One of 1,000 a year, this shaft carries a 0.7 kg aluminium pump rotor above two bearings and a motor armature below them, at 50,000 rpm in vacuum, clockwise seen from the nut's end. Along it from the lower end: the armature (bore 11 H5) from 1 to 22 mm, a loose collar (bore 11.04) up to 34 mm, spindle bearings of 12 mm bore at 34 to 40 and 81 to 87 mm, then the rotor's hub (bore 11 H5; outside, a 16 mm nose up to 98 mm and a 58 mm drum above) from 87 to 134 mm and a 9 mm high nut, M8 × 1 left-hand. The rotor is pressed on warm, may reach 120 °C in use, and must neither loosen nor need a key, which would spoil the balance.

Balance and fit decide this part: rotor, armature and bearings are held by round seats, ground between centres to within 0.005 mm. I turn it from stainless steel 420 with stock on the seats, harden it to 34 HRC, then grind.

Between the bearings it swells to 16 mm, for stiffness and to give both inner rings a shoulder. The journals are 11.997 to 12.002 mm. In P4 rings, with bores of 11.996 to 12 mm, that gives anything from 0.003 mm of play to a light press of 0.006 mm; the rotor's hub and the collar clamp the rings against their shoulders.

The rotor seat is 11.035 mm and 20 mm long. With the bore's tolerance that gives 0.022 to 0.035 mm of interference, of which 120 °C takes about 0.013 mm. Full speed takes about 0.01 mm more inside the drum, where the loosest fit may thus lose its grip, but under 0.001 mm in the hub's nose. The nose's lower 7 mm keep about 0.008 mm, or 16 MPa, which at a friction of 0.1 carries 2 N·m, far more than the motor gives. Above the seat the shank drops to 10.9 mm, so the rotor slides freely until the last 20 mm of pressing. The armature's seat is 11.02 mm.

Grooves beside the bearing shoulders and under the thread let the wheel and the threading tool run out. The left-hand thread tightens under drive and drag.

The model, in OpenSCAD:

```openscad
// Shaft, upright as in the pump. z is the height above the pump's floor: the shaft's lower end is at z = 10.

$fn = 96;

TOP = 206;
ROTOR_DEPTH = 22;
Z_ROTOR = TOP - ROTOR_DEPTH;
BODY_D = 131;
EDGE = 0.5;
ROTOR_SHRINK = 0.035;
ARMATURE_PRESS = 0.02;
HUB_DEPTH = 40;
BEARING_BORE = 12;
BEARING_W = 6;
Z_SLEEVE = 43;
BEARING_FLOAT = 1;
Z_LOWER_BEARING = Z_SLEEVE + BEARING_FLOAT;
Z_UPPER_BEARING = 91;
SEAT_D = 11;
SEAT_L = 20;
SHANK_D = 10.9;
SHAFT_D = 16;
JOURNAL_D = BEARING_BORE + 0.002;
ROTOR_SEAT_D = SEAT_D + ROTOR_SHRINK;
ARMATURE_SEAT_D = SEAT_D + ARMATURE_PRESS;
NUT_H = 9;
NUT_THREAD = 8;
Z_NUT = Z_ROTOR - HUB_DEPTH;
Z_SHAFT_END = 10;
HUB_NOSE = Z_UPPER_BEARING + BEARING_W - Z_ROTOR;
SHAFT_STEPS = [
    Z_LOWER_BEARING + 0.5,
    Z_LOWER_BEARING + BEARING_W,
    Z_UPPER_BEARING,
    Z_UPPER_BEARING + BEARING_W - 0.5,
    Z_NUT - 3
];
SEAT_TOP = Z_ROTOR + HUB_NOSE + SEAT_L;
SHAFT_TOP = Z_NUT + NUT_H;
CENTRE_D = 2.5;
CENTRE_DEPTH = CENTRE_D / 2 / tan(30);
JOURNAL_EDGE = 0.1;
SHANK_EDGE = 0.2;
THREAD_EDGE = 0.7;

// Half the section of the shaft, as (radius, z) points, with the chamfers cut.
module outline() {
    polygon([
        // outside
        [ARMATURE_SEAT_D / 2 - EDGE, Z_SHAFT_END],
        [ARMATURE_SEAT_D / 2, Z_SHAFT_END + EDGE],
        [ARMATURE_SEAT_D / 2, SHAFT_STEPS[0]],
        [JOURNAL_D / 2 - JOURNAL_EDGE, SHAFT_STEPS[0]],
        [JOURNAL_D / 2, SHAFT_STEPS[0] + JOURNAL_EDGE],
        [JOURNAL_D / 2, SHAFT_STEPS[1]],
        [SHAFT_D / 2, SHAFT_STEPS[1]],
        [SHAFT_D / 2, SHAFT_STEPS[2]],
        [JOURNAL_D / 2, SHAFT_STEPS[2]],
        [JOURNAL_D / 2, SHAFT_STEPS[3] - JOURNAL_EDGE],
        [JOURNAL_D / 2 - JOURNAL_EDGE, SHAFT_STEPS[3]],
        [ROTOR_SEAT_D / 2, SHAFT_STEPS[3]],
        [ROTOR_SEAT_D / 2, SEAT_TOP],
        [SHANK_D / 2, SEAT_TOP + 0.5],
        [SHANK_D / 2, SHAFT_STEPS[4] - SHANK_EDGE],
        [SHANK_D / 2 - SHANK_EDGE, SHAFT_STEPS[4]],
        [NUT_THREAD / 2, SHAFT_STEPS[4]],
        [NUT_THREAD / 2, SHAFT_TOP - THREAD_EDGE],
        [NUT_THREAD / 2 - THREAD_EDGE, SHAFT_TOP],
        // centres
        [CENTRE_D / 2, SHAFT_TOP],
        [0, SHAFT_TOP - CENTRE_DEPTH],
        [0, Z_SHAFT_END + CENTRE_DEPTH],
        [CENTRE_D / 2, Z_SHAFT_END]
    ]);
}

// z is its middle, root a diameter
module groove(z, width, root) {
    translate([root / 2, z - width / 2])
        square([BODY_D, width]);
}

rotate_extrude()
    difference() {
        outline();
        groove(SHAFT_STEPS[1] - 0.8, 1.6, 11.6);
        groove(SHAFT_STEPS[2] + 0.8, 1.6, 11.6);
        groove(SHAFT_STEPS[4] + 1, 2, 6.6);
    }
```
